The lid of a benchtop PCR instrument slides on two hardened shafts, 12 mm h6. Each shaft end needs a support, which makes 6,000 a year.

The support stands on a 2 mm steel plate with two 4.5 mm holes, 9 mm apart, on a line square to the shaft and centred under it. The shaft's axis is 21.5 mm above the plate. The supports also hold the shaft endwise and stop the lid: its bush blocks run against the face that the shaft enters. The shaft's end lies 9.8 mm behind that face.

Expect 79 N against the face from the lid's motor, as high as the support reaches. If the clamp in the lid stalls, the shaft pulls upwards with about 120 N.

At the front, the support passes through a 27 x 15 mm opening in a plastic trough, its longer side square to the shaft. The lid's frame passes 32.5 mm above the plate. Spilled samples and 70% ethanol can get into the trough.

The support has to fix a shaft's height and serve as an end stop. I saw it from aluminium bar, mill the bore and threads, and anodise it black against wet and ethanol.

It is 26 mm wide, 14 mm along the shaft and 30 mm high. That leaves 0.5 mm all round in the trough's opening and 2.5 mm under the lid's frame.

The 12 mm bore is blind and 10 mm deep. The 4 mm behind it hold the shaft endwise with 0.2 mm to spare, so the shaft needs no clamp or screw of its own. Anodising narrows the bore by about the thickness of its layer, so I mill it that much larger, to finish at 12 H7. The h6 shaft then still slides in.

Two M4 threads enter from below, so nothing has to be reached from inside the trough. They are 11 mm deep and end 4.5 mm under the bore. A push of 79 N at the top edge tips the support with 79 x 30 = 2.4 N m. Over half the 14 mm base that asks for 2,400 / 7 = 340 N, little for two M4 screws.

The part in FreeCAD (millimetres):

```python
"""Rail support. Its blind bore opens to +y."""

import FreeCAD as App
import Part
from FreeCAD import Vector

SHEET = 2
PLATE_Z = 143.5
PLATE_TOP = PLATE_Z + SHEET
RAIL_Z = 167
RAIL_D = 12
RAIL_SEAT = 10
SUPPORT = (26, 14, 30)
SUPPORT_R = 3
SUPPORT_HOLES = [(-4.5, 0), (4.5, 0)]


def holes(normal, *sizes, depth):
    """Round holes both ways from a plane, as (diameter, places). Tapped holes have the thread's major diameter."""
    return [Part.makeCylinder(d / 2, 2 * depth, p - normal * depth, normal) for d, places in sizes for p in places]


width, length, height = SUPPORT
support = Part.makeBox(width, length, height, Vector(-width / 2, -length / 2, 0))
support = support.makeFillet(SUPPORT_R, [e for e in support.Edges if e.BoundBox.YLength > length / 2])

rail_place = Vector(0, length / 2, RAIL_Z - PLATE_TOP)
support = support.cut(holes(Vector(0, 1, 0), (RAIL_D, [rail_place]), depth=RAIL_SEAT))
support = support.cut(holes(Vector(0, 0, 1), (4, [Vector(x, y, 0) for x, y in SUPPORT_HOLES]), depth=11))

result = support
Part.show(result)
```
